A trailing tool dries the floor with a curved rubber blade at its rear. This part hangs under the tool's plate and gives the blade its curve.

Datum: the floor, at the middle of the blade.

- Plate above: underside at 52 mm, stainless.
- Ahead, under the same plate: the front blade's rib. Its rear face lies 35 mm ahead of this blade's front face in the middle, and 8.6 mm ahead at ±310 mm across.
- Blade: 4 mm thick, 740 mm from tip to tip, top edge at 51 mm. Its front face must follow a radius of 675 mm, hollow side forward.
- Blade screws: five M5 × 12, square to the curve, 37 mm up, at 0, ±145 and ±290 mm across. They also pass a 1.5 mm clamping strip, and are undone by hand when blades are changed.
- The blade's lower 20 mm must be free to bend.
- Snag load: 575 N at floor level, possibly near one end.
- Always wet with dirty water and detergent.
- 300 a year.

Dirty water would soon get under a coating at the screw holes, so the rib is stainless 304 and stays bare. It is a laser-cut strip, rolled so that its outer face has the blade's 675 mm radius, then welded under the plate.

The strip is 5 mm thick. That gives M5 threads six turns, and a 12 mm screw through strip and blade still comes out 1.5 mm beyond. The holes are tapped after welding.

It runs from 52 mm down to 22 mm, which leaves 22 mm of blade free. Across, it ends at ±310 mm, 20 mm beyond the last screws; the blade's tips stand free beyond it.

A snag of 575 N at the floor bends the rib at its weld with 30 N m. If only 100 mm near one end carries it, the stress is 72 MPa.

A fillet weld has no room here. The blade's top edge lies 1 mm under the plate, so a fillet behind the rib would push the blade off it, and near the ends, where the two ribs stand only 3 mm apart, no torch gets between them. So the rib's rear top edge has a 4 mm chamfer at 45°, cut while the strip is still flat. The weld fills that from behind, melts through the 1 mm that is left, so that it holds over the whole 5 mm, and is ground flush.

CAD program (OpenSCAD, mm):

```openscad
// Rear rib. z = 0 is the floor and +x the rear; the middle of the blade's front face lies at x = 345, not at the origin.

$fn = 96;

PORT_X = 325;
CARRIER_Z = 52;
// the face of the rib that the blade lies on
REAR_R = 675;
REAR_X = PORT_X + 20;
RIB_T = 5;
RIB_Z = 22;
RIB_HALF = 310;
BLADE_SCREW_Z = 37;
BLADE_SCREW_Y = [-290, -145, 0, 145, 290];
BLADE_SCREW_HOLE = 5;
WELD_CHAMFER = 4;  // along the rear top edge; the weld fills it from behind and is ground flush, clear of the blade

REAR_CENTRE = REAR_X - REAR_R;

// The rib's section: x is the distance from the centre of the bow, y the height.
module section() {
    polygon([
        [REAR_R - RIB_T, RIB_Z],
        [REAR_R, RIB_Z],
        [REAR_R, CARRIER_Z - WELD_CHAMFER],
        [REAR_R - WELD_CHAMFER, CARRIER_Z],
        [REAR_R - RIB_T, CARRIER_Z]
    ]);
}

// A strip rolled about the z axis, out to y = RIB_HALF on each side.
module bow() {
    a = asin(RIB_HALF / REAR_R);
    rotate([0, 0, -a])
        rotate_extrude(angle = 2 * a, $fn = 720)
            section();
}

// The blade's screws point out from the centre of the bow.
module blade_screws(d) {
    for (y = BLADE_SCREW_Y)
        rotate([0, 0, asin(y / REAR_R)])
            translate([REAR_R - RIB_T - 3, 0, BLADE_SCREW_Z])
                rotate([0, 90, 0])
                    cylinder(d = d, h = RIB_T + 5);
}

translate([REAR_CENTRE, 0, 0])
    difference() {
        bow();
        blade_screws(BLADE_SCREW_HOLE);
    }
```
